Cover for a small greased gearbox that drives a floor brush. Datum: the motor's shaft; x runs along the row of shafts, z from the motor's face to the cover.

The case's joint face is at z 7.3. Its outline wraps circles of radius 15.6 at x 0 and 15.5, 14.8 at x 31.1 and 11.5 at x 50.6. A tongue 1.2 high runs 1.05 to 2 inside that outline, its outer side leaning in by 6°. Screws of 2.2 × 9.5 go into the case at (-10, 0) and (43.5, ±11.8); the tongue is cut away within 4 mm of the last two.

Gears reach z 13.8 and turn on fixed 2 mm pins at x 15.5 and 31.1, whose free ends, at z 15.6, you support. The output shaft at x 50.6 ends in a 4 × 9 × 4 ball bearing from z 14.3 to 18.3, which you hold. A stalled brush, 0.3 N m, loads its 7.8 mm gear radius. The chassis opening ends at z 21.5. Hair and dust outside. 60,000 a year.

Gear hubs can run against the inner face, 0.3 mm away, so the cover is moulded in acetal, which slides well when greased. Walls are 2 mm and the outer face lies at z 16.1.

A recess round the rim takes the case's tongue; this lapped joint places the cover and keeps grease in. The two pins end in blind holes, under small pips that leave material over them.

At stall the output gear pushes with 0.3 / 0.0078 = 38 N. A closed boss, 12.6 mm across, holds the bearing in an 8.94 mm bore, a light press on its 9 mm ring, with a tapered lead-in. The boss ends at z 20.1, inside the chassis opening, and its closed end keeps hair out. Screw heads sink into the cover and clamp 2.6 mm of it. The two screw bosses at x 43.5 stand partly inside the cover. Their outer sides widen toward the joint; inner sides that did the same would catch on the mould's core by 0.07 mm, so these lean the other way, from a radius of 3.7 mm at the joint to 3.77 mm at the inner face.

The model, in build123d:

```python
"""Brush gear cover."""

import math
from build123d import *

SIDES = (1, -1)  # left, right
THIN = 2.0
DRAFT, SLIGHT = 1.0, 0.6  # usual draft, and that of tall walls and bores
SMALL_CLEAR = 2.5
PINION, FIRST_WHEEL = (12, 0.5, 0.35), (50, 0.5, -0.35)
FIRST_PINION = (13, 0.6, 0.35)
IDLER, ROLLER_WHEEL = (39, 0.6, -0.35), (26, 0.6, 0.35)
GEAR_PIN = 2
CASE_DEPTH, GEARBOX_DEPTH, CASE_LAP, GEAR_PIN_Z = 7.3, 16.1, 1.2, (0.6, 15.6)  # the lapped joint keeps the grease in
FIRST_S = (PINION[0] + FIRST_WHEEL[0]) * PINION[1] / 2  # shafts, measured from the motor's
IDLER_S = FIRST_S + (FIRST_PINION[0] + IDLER[0]) * IDLER[1] / 2
ROLLER_S = IDLER_S + (IDLER[0] + ROLLER_WHEEL[0]) * IDLER[1] / 2
BRUSH_OUTLINE = ((0, 15.6), (FIRST_S, 15.6), (IDLER_S, 14.8), (ROLLER_S, 11.5))
BRUSH_CASE_SCREWS = ((-10, 0), (43.5, 11.8), (43.5, -11.8))
STUB_BEARING = (4, 9, 4, 14.3)


def tan(angle):
    return math.tan(math.radians(angle))


def polar(r, angle):
    return r * math.cos(math.radians(angle)), r * math.sin(math.radians(angle))


def hull(circles, less=0):
    """The outline round circles (x, radius) that stand in a row."""
    circles = [(x, r - less) for x, r in circles]
    runs = []
    for (xa, ra), (xb, rb) in zip(circles, circles[1:]):
        a = math.degrees(math.acos((ra - rb) / (xb - xa)))
        runs.append((Vector(xa, 0) + polar(ra, a), Vector(xb, 0) + polar(rb, a)))
    with BuildSketch() as outline:
        with BuildLine():
            for way in SIDES:
                side = [[(p.X, way * p.Y) for p in run] for run in runs]
                for k, run in enumerate(side):
                    Line(*run)
                    if k:
                        RadiusArc(side[k - 1][1], run[0], way * circles[k][1])
            for p, tip in ((runs[0][0], circles[0][0] - circles[0][1]), (runs[-1][1], sum(circles[-1]))):
                ThreePointArc(p, (tip, 0), (p.X, -p.Y))
        make_face()
    return outline.sketch


def prism(outline, z0, z1, draft=0):
    """The outline, which lies at z0, drawn to z1; it narrows on the way by the draft."""
    solid = Solid.extrude(outline.face().moved(Pos(0, 0, z0)), (0, 0, z1 - z0))
    if draft:
        walls = [f for f in solid.faces() if abs(f.normal_at().Z) < 0.5]
        solid = solid.draft(walls, Plane((0, 0, z0), z_dir=(0, 0, z1 - z0)), draft)
    return solid


def peg(x, y, d, z0, z1, draft=0):
    """A round prism, d across at z0."""
    h, plane = abs(z1 - z0), Plane((x, y, z0), x_dir=(1, 0, 0), z_dir=(0, 0, z1 - z0))
    return Solid.make_cone(d / 2, d / 2 - h * tan(draft), h, plane) if draft else Solid.make_cylinder(d / 2, h, plane)


def cut(*solids):
    add(list(solids), mode=Mode.SUBTRACT)


def gear_cover(circles, screws, pins):
    seat = CASE_DEPTH + 2.6
    with BuildPart() as cover:
        add(prism(hull(circles), CASE_DEPTH, GEARBOX_DEPTH, DRAFT))
        chamfer(cover.faces().sort_by(Axis.Z)[-1].edges(), 0.8)
        cut(prism(hull(circles, THIN), CASE_DEPTH, GEARBOX_DEPTH - THIN, DRAFT), prism(hull(circles, 1), CASE_DEPTH, CASE_DEPTH + CASE_LAP + 0.2, 6))
        add([peg(x, y, 7.4, CASE_DEPTH, GEARBOX_DEPTH, SLIGHT) if x > 0 else peg(x, y, 7.2, CASE_DEPTH, GEARBOX_DEPTH - THIN, -SLIGHT) for x, y in screws])
        within = prism(hull(circles, 0.7), 0, GEARBOX_DEPTH)  # it ends in the wall
        add([peg(x, y, 7.4, CASE_DEPTH, GEARBOX_DEPTH - THIN, -SLIGHT) & within for x, y in screws if x > 0])  # their inner sides lean the other way, to leave the mould's core
        cut(*[peg(x, y, 4.7, seat, GEARBOX_DEPTH, -SLIGHT) for x, y in screws], *[peg(x, y, SMALL_CLEAR, CASE_DEPTH, seat) for x, y in screws])
        add([peg(x, 0, 5, GEARBOX_DEPTH, GEARBOX_DEPTH + 0.6, 20) for x in pins])
        cut(*[hole for x in pins for hole in (peg(x, 0, GEAR_PIN + 0.1, GEARBOX_DEPTH - THIN, GEAR_PIN_Z[1] + 0.2), peg(x, 0, GEAR_PIN + 0.6, GEARBOX_DEPTH - THIN, GEARBOX_DEPTH - THIN + 0.45, 30))])
    return cover.part


with BuildPart() as cover:
    add(gear_cover(BRUSH_OUTLINE, BRUSH_CASE_SCREWS, (FIRST_S, IDLER_S)))
    _, d, wide, z = STUB_BEARING
    add(peg(ROLLER_S, 0, d + 3.6, GEARBOX_DEPTH, z + wide + 1.8, DRAFT))
    cut(peg(ROLLER_S, 0, d - 0.06, z + 1.5, z + wide + 0.3), peg(ROLLER_S, 0, d - 0.06, z + 1.5, GEARBOX_DEPTH - THIN, -5), peg(ROLLER_S, 0, d - 2, z, z + wide + 0.6))

result = cover.part
```
